- A grip on the nose of a tow cart, for pulling it by hand or lifting its front over a sill.
- It stands on a level deck. Two holes for M4 screws, 92 mm apart, pass through 7 mm of sheet, and the screws come from below.
- One gloved hand must fit: 80 mm wide, 30 mm high.
- Trolleys pass overhead, their lowest part 85 mm above the deck.
- Lifting the nose takes about 400 N.
- Touched daily, in dry halls.
- 150 a year.

Daily handling will wear off any coating, so I take 304 stainless rod and polish it. A hoop bent from one length of 8 mm rod has no joints.

The legs stand 92 mm apart between centres, on the given holes, which leaves 84 mm for the hand. The crossbar's centre is 38 mm up, so there is 34 mm under it, and its top is at 42 mm, well below a passing trolley. Both bends have a 14 mm centreline radius.

A hand spreads the 400 N along the bar: 400 × 92/8 = 4.6 N m, or 91 MPa in 8 mm rod. Each leg's end is tapped M4, 11 mm deep. An M4 × 16 screw through 7 mm of sheet enters 9 mm and doesn't bottom. Each screw carries 200 N, about 23 MPa.

The part in CadQuery (millimetres):

```python
"""Handle."""

import cadquery as cq

HANDLE_SPAN = 92
HANDLE_H = 38
HANDLE_D = 8
HANDLE_R = 14
PITCH = {3: 0.5, 4: 0.7, 5: 0.8, 6: 1, 8: 1.25}


def drill(body, spots, d, depth):
    """Round holes into the underside."""
    return body.cut(cq.Workplane("XY").pushPoints(spots).circle(d / 2).extrude(depth))


def tap(body, spots, d, depth):
    """Blind threads, drilled three pitches deeper."""
    body = drill(body, spots, d, depth)
    return drill(body, spots, round(d - PITCH[d], 1), depth + 3 * PITCH[d])


HANDLE_TAP = 11

half = HANDLE_SPAN / 2
path = (
    cq.Workplane("XZ")
    .moveTo(-half, 0)
    .lineTo(-half, HANDLE_H - HANDLE_R)
    .tangentArcPoint((-half + HANDLE_R, HANDLE_H), relative=False)
    .lineTo(half - HANDLE_R, HANDLE_H)
    .tangentArcPoint((half, HANDLE_H - HANDLE_R), relative=False)
    .lineTo(half, 0)
    .wire()
)
handle = cq.Workplane("XY").center(-half, 0).circle(HANDLE_D / 2).sweep(path)
handle = tap(handle, [(-half, 0), (half, 0)], 4, HANDLE_TAP)

result = handle
```
